The visible top of a fire-brigade toy quadcopter: glossy red, to be printed later. It covers the circuit board. Datum: craft centre, ground z = 0, nose +x, mm.
- Meets a shell 49.0 x 22.4 at z 17.2, round a frame 48.2 x 21.6 that rises to z 18.2.
- Clears hinge ears at (0, ±16): radius 5.5, flanks spreading 20° toward the body, top z 19.
- Circuit board: top face z 19.3, to be held down. Self-tapping screws, 1.4 mm, come up through it at x −14 and 10.3, y 0, and end at z 23.2.
- Aerial: 0.6 wire at y −3.4, z 26.5, x −15.7 to 7.3, free at the nose end. The rotors shake it at 380 to 500 Hz; it must not ring.
- Rear rotors: centres (−24.7, ±33.9), radius 21.7, from z 20.7 up. No contact.
- Highest point below z 34.
- 100,000 a year.

Gloss red without paint points to ABS moulded in a polished cavity. The sides lean 2° so that the polished skin releases without drag marks.

The plan is 50.6 by 24 mm with bulged sides and round corners, which leaves about 2 mm to the rear blade tips. The roof curves both ways, 68 mm radius along and 21 mm across, up to about z 31, and stiffens a 1 mm wall. A low panel runs along the crown.

Two bosses hang from the roof to the board's top face, so the two screws that hold the canopy also clamp the board. Each boss is 3 mm across at its foot, with a 1.15 mm pilot hole that takes 3.9 mm of screw.

A rib at x 5.5 ends in a V that presses the aerial's free end down by 0.4 mm, which stops it ringing. The notches for the ears open at the rim, so the mould pulls straight.

Thick roots would show as sink marks in the gloss: behind a polished skin they should be about 0.6 of the roof, which is 1 to 1.4 mm thick. So the rib is 0.6 mm at its root; at 1 mm it would match the roof.

The bosses' walls are 1.1 mm, for the screws' sake, and are relieved at the root instead. Each pilot hole runs 0.3 mm into the roof, and a groove 1 mm wide and 0.3 mm deep surrounds each boss on the roof's inside. A hole that stopped 0.5 mm below the roof would leave 1.5 mm of plastic over its end. The rear boss is the worse one, under a 1 mm roof. The roof slopes there and the hole's end is level, so toward the crown the skin is 0.77 mm over the hole's edge and 0.7 mm over the groove, 0.73 mm on average; the two edges are 1.16 mm apart. The largest ball that fits between groove, hole and skin on that side measures about (0.58² + 0.73²) / 0.73 = 1.19 mm, 19% more than the roof. The skin over that hole is 0.6 mm at its thinnest.

The model, in FreeCAD:

```python
"""Canopy."""

import math

import FreeCAD as App
import Part
from FreeCAD import Vector

WALL = 1.0
FINE_DRAFT = 0.6
SHUT_DRAFT = 3.0
PLAY = 0.15
BODY_HALF_L = 25.3
BODY_HALF_W = 12.0
SIDE_R = 140.0
END_R = 30.0
CORNER_R = 5.0
SEAM_Z = 17.2
CROWN_Z = 30.9
CROWN_R = 68.0
CROWN_CROSS_R = 21.0
CANOPY_DRAFT = 2.0
SHOULDER_R = 1.0
SPINE_X = 6.0
SPINE_R = 50.0
SPINE_RISE = 0.4
SPINE_HALF_W = 4.3
PIVOT_Y = 16.0
BARREL_R = 5.5
BARREL_FLANK = 20.0
BARREL_ROOT_Y = 10.3
EAR_TOP_Z = 19.0
PILOT_D = 1.15
BOSS_D = 3.0
BOSS_GROOVE = (1.0, 0.3)  # width and depth; the pilot hole enters the roof as deep
CANOPY_SCREW_X = (-14.0, 10.3)
BOARD_Z = 18.5
BOARD_T = 0.8
BOARD_TOP_Z = BOARD_Z + BOARD_T
AERIAL_AT = (-15.7, -3.4)
AERIAL_D = 0.6
AERIAL_RISE = 8.0
AERIAL_REST_X = 5.5
AERIAL_REST_T = 0.6  # of a 1 mm roof, against sink marks
AERIAL_PRESS = 0.4
SIDES = (1, -1)


def polar(radius, angle):
    return radius * math.cos(math.radians(angle)), radius * math.sin(math.radians(angle))


def lean(height, angle):
    return height * math.tan(math.radians(angle))


def oblong(x, y, z, length, width):
    l, w = length / 2, width / 2
    return Part.makePolygon([
        Vector(x - l, y - w, z),
        Vector(x + l, y - w, z),
        Vector(x + l, y + w, z),
        Vector(x - l, y + w, z),
        Vector(x - l, y - w, z),
    ])


def pilot(x, y, z, depth):
    """A screw's cored pilot hole, from its mouth at z upward."""
    return Part.makeCone(PILOT_D / 2, PILOT_D / 2 - lean(depth, FINE_DRAFT), depth, Vector(x, y, z))


def body_plan(inset, z):
    """The body's outline: bulged sides and ends with round corners."""
    end_x = BODY_HALF_L - END_R
    side_y = BODY_HALF_W - SIDE_R
    # the corner's centre, from the centres of the end and side arcs
    near, far = END_R - CORNER_R, SIDE_R - CORNER_R
    span = math.hypot(end_x, side_y)
    end_angle = math.degrees(
        math.atan2(side_y, -end_x) + math.acos((near**2 + span**2 - far**2) / (2 * near * span))
    )
    corner_x, corner_y = polar(near, end_angle)
    corner_x += end_x
    side_angle = math.degrees(math.atan2(corner_y - side_y, corner_x))

    # the corner arc's ends and middle
    r = CORNER_R - inset
    dx, dy = polar(r, end_angle)
    ex, ey = corner_x + dx, corner_y + dy
    dx, dy = polar(r, (end_angle + side_angle) / 2)
    mx, my = corner_x + dx, corner_y + dy
    dx, dy = polar(r, side_angle)
    sx, sy = corner_x + dx, corner_y + dy
    l, w = BODY_HALF_L - inset, BODY_HALF_W - inset

    points = [Vector(px, py, z) for px, py in (
        (ex, -ey), (l, 0), (ex, ey), (mx, my),
        (sx, sy), (0, w), (-sx, sy), (-mx, my),
        (-ex, ey), (-l, 0), (-ex, -ey), (-mx, -my),
        (-sx, -sy), (0, -w), (sx, -sy), (mx, -my),
        (ex, -ey),
    )]
    return Part.Wire([Part.Arc(*points[i:i + 3]).toShape() for i in range(0, 16, 2)])


def barrel_plan(side, inset, z, root=BARREL_ROOT_Y):
    """A hinge barrel: a round end on two flanks that spread toward the body."""
    x, y = polar(BARREL_R - inset, BARREL_FLANK)
    y += PIVOT_Y
    foot = x + lean(y - root, BARREL_FLANK)
    start = Vector(side * x, side * y, z)
    end = Vector(-side * x, side * y, z)
    arc = Part.Arc(start, Vector(0, side * (PIVOT_Y + BARREL_R - inset), z), end).toShape()
    flanks = Part.makePolygon([
        end,
        Vector(-side * foot, side * root, z),
        Vector(side * foot, side * root, z),
        start,
    ])
    return Part.Wire([arc] + flanks.Edges)


def dome(x, crown, radius, under=0.0):
    """A roof curved both ways, with its highest point at x."""
    cross = CROWN_CROSS_R - under
    y, z = polar(cross, 45)
    centre = crown - CROWN_CROSS_R
    pivot, axis = Vector(x, 0, crown - radius), Vector(0, 1, 0)
    start = Vector(x, y, centre + z)
    end = Vector(x, -y, centre + z)
    arc = Part.Arc(start, Vector(x, 0, centre + cross), end).toShape()
    rest = Part.makePolygon([end, Vector(x, -y, 0), Vector(x, y, 0), start])
    section = Part.Face(Part.Wire([arc] + rest.Edges))
    return section.rotated(pivot, axis, -40).revolve(pivot, axis, 80)


def canopy_body(inset):
    """The canopy as a solid, or with an inset the room inside it."""
    height = CROWN_Z - SEAM_Z + 1
    body = Part.makeLoft([
        body_plan(inset, SEAM_Z),
        body_plan(inset + lean(height, CANOPY_DRAFT), SEAM_Z + height),
    ], True, True)
    body = body.common(dome(0, CROWN_Z, CROWN_R, inset))
    roof = max(body.Faces, key=lambda f: f.CenterOfMass.z)
    return body.makeFillet(SHOULDER_R - inset / 2, roof.Edges)


def spine():
    """The low panel along the crown, which runs out at both ends."""
    z = CROWN_Z - SPINE_X**2 / (2 * CROWN_R) + SPINE_RISE
    plans = []
    for at in (CROWN_Z - 6, z + 0.5):
        length = 36 - 2 * lean(at - SEAM_Z, 20)
        width = 2 * (SPINE_HALF_W + lean(z - at, 20))
        plans.append(oblong(SPINE_X, 0, at, length, width))
    panel = Part.makeLoft(plans, True, True)
    return panel.common(dome(SPINE_X - SPINE_X * SPINE_R / CROWN_R, z + SPINE_X**2 * SPINE_R / (2 * CROWN_R**2), SPINE_R))


def ear_notch(side):
    height = EAR_TOP_Z - SEAM_Z + PLAY
    inset = -PLAY - 0.05
    shrink = lean(height, SHUT_DRAFT)
    return Part.makeLoft([
        barrel_plan(side, inset, SEAM_Z),
        barrel_plan(side, inset + shrink, SEAM_Z + height, BARREL_ROOT_Y + shrink),
    ], True, True)


def aerial_rest():
    """A rib whose V presses the aerial's end down, so that the rotors can't set it ringing."""
    y, apex = AERIAL_AT[1], BOARD_Z + AERIAL_RISE - AERIAL_PRESS + AERIAL_D / math.sqrt(2)
    top = CROWN_Z - WALL - 0.1
    depth = top - apex + 1.3
    shrink = 2 * lean(depth, FINE_DRAFT)
    rib = Part.makeLoft([
        oblong(AERIAL_REST_X, y, top - depth, AERIAL_REST_T - shrink, 4.6 - shrink),
        oblong(AERIAL_REST_X, y, top, AERIAL_REST_T, 4.6),
    ], True, True)
    corner = Vector(AERIAL_REST_X - 1, y, apex)
    rib = rib.cut(Part.makeBox(2, 2, 2, corner).rotated(corner, Vector(1, 0, 0), 225))
    return rib.common(dome(0, CROWN_Z, CROWN_R, WALL / 2))


def boss_groove(x, roof):
    """A groove in the roof's inside round a boss, against sink marks."""
    wide, deep = BOSS_GROOVE
    radius = BOSS_D / 2 + wide + lean(roof - BOARD_TOP_Z, FINE_DRAFT)
    groove = Part.makeCone(radius, radius - lean(2 * WALL, FINE_DRAFT), 2 * WALL, Vector(x, 0, roof - WALL))
    return groove.common(dome(0, CROWN_Z, CROWN_R, WALL - deep))


def screw_boss(x, roof):
    """A boss from the middle of the roof's wall down to the board."""
    height = roof + WALL - BOARD_TOP_Z
    boss = Part.makeCone(BOSS_D / 2, BOSS_D / 2 + lean(height, FINE_DRAFT), height, Vector(x, 0, BOARD_TOP_Z))
    return boss.common(dome(0, CROWN_Z, CROWN_R, WALL / 2))


canopy = canopy_body(0).fuse(spine()).removeSplitter()
canopy = canopy.cut(canopy_body(WALL))
for side in SIDES:
    canopy = canopy.cut(ear_notch(side))
for x in CANOPY_SCREW_X:  # the bosses clamp the board
    roof = CROWN_Z - x**2 / (2 * CROWN_R) - WALL
    canopy = canopy.cut(boss_groove(x, roof))
    canopy = canopy.fuse(screw_boss(x, roof)).removeSplitter()
    canopy = canopy.cut(pilot(x, 0, BOARD_TOP_Z, roof - BOARD_TOP_Z + BOSS_GROOVE[1]))
canopy = canopy.fuse(aerial_rest()).removeSplitter()

result = canopy
Part.show(result)
```
